- Clamps the outer rings of a screw's thrust bearings into an end block, against up to 3.9 kN.
- One part must serve two bearing sizes: 28 mm outside with a 17.1 mm inner ring, and 32 mm outside with a 20.4 mm inner ring. Inner rings turn and must not be touched.
- The bearings stand 0.1 to 0.3 mm proud of the block.
- From the screw's axis, the block's M4 threads are at ±10 mm across and ±17.5 mm up, 9 mm deep.
- Guide blocks pass 21.5 mm to each side of the axis. The channel's floor is 23 mm below it, with corners of 4 mm radius.
- A slide can come within 15 mm of the block, and screw heads must clear it too.
- Yearly need: 400.

The bore decides whether one part can serve both bearings. At 24.5 mm it clears the larger inner ring by 2 mm all round and still covers 1.75 mm of the smaller outer ring. Before the ring's edge chamfer, that land has π/4 × (28² − 24.5²) = 144 mm², so 3.9 kN presses on it with 27 MPa.

The plate touches the bearings but not the block, so it bends as the screws are tightened. I choose S355, three times as stiff as aluminium, 6 mm thick. Each M4 screw carries about 980 N of the thrust. Plate, heads and the proud ring take 10.3 mm of the 15 mm available.

At 42 mm wide it passes the guide blocks with 0.5 mm each side. Its height of 44 mm leaves 1 mm above the floor, and 4 mm corners keep clear of the channel's.

All edges are square to one flat face, so the plate is laser-cut and its screw holes drilled; blackening protects it.

The model, in build123d:

```python
"""Bearing retainer."""

from build123d import *

CLEARANCE = {3: 3.4, 4: 4.5, 5: 5.5, 6: 6.6}
RETAINER_W, RETAINER_H, RETAINER_T, RETAINER_R, RETAINER_BORE = 42, 44, 6, 4, 24.5  # the guide blocks pass on each side of it
RETAINER_BOLTS = [(x, y) for x in (-10, 10) for y in (-17.5, 17.5)]

with BuildPart() as retainer:
    with BuildSketch():
        RectangleRounded(RETAINER_W, RETAINER_H, RETAINER_R)
        Circle(RETAINER_BORE / 2, mode=Mode.SUBTRACT)
        with Locations(*RETAINER_BOLTS):
            Circle(CLEARANCE[4] / 2, mode=Mode.SUBTRACT)
    extrude(amount=RETAINER_T)

result = retainer.part
```
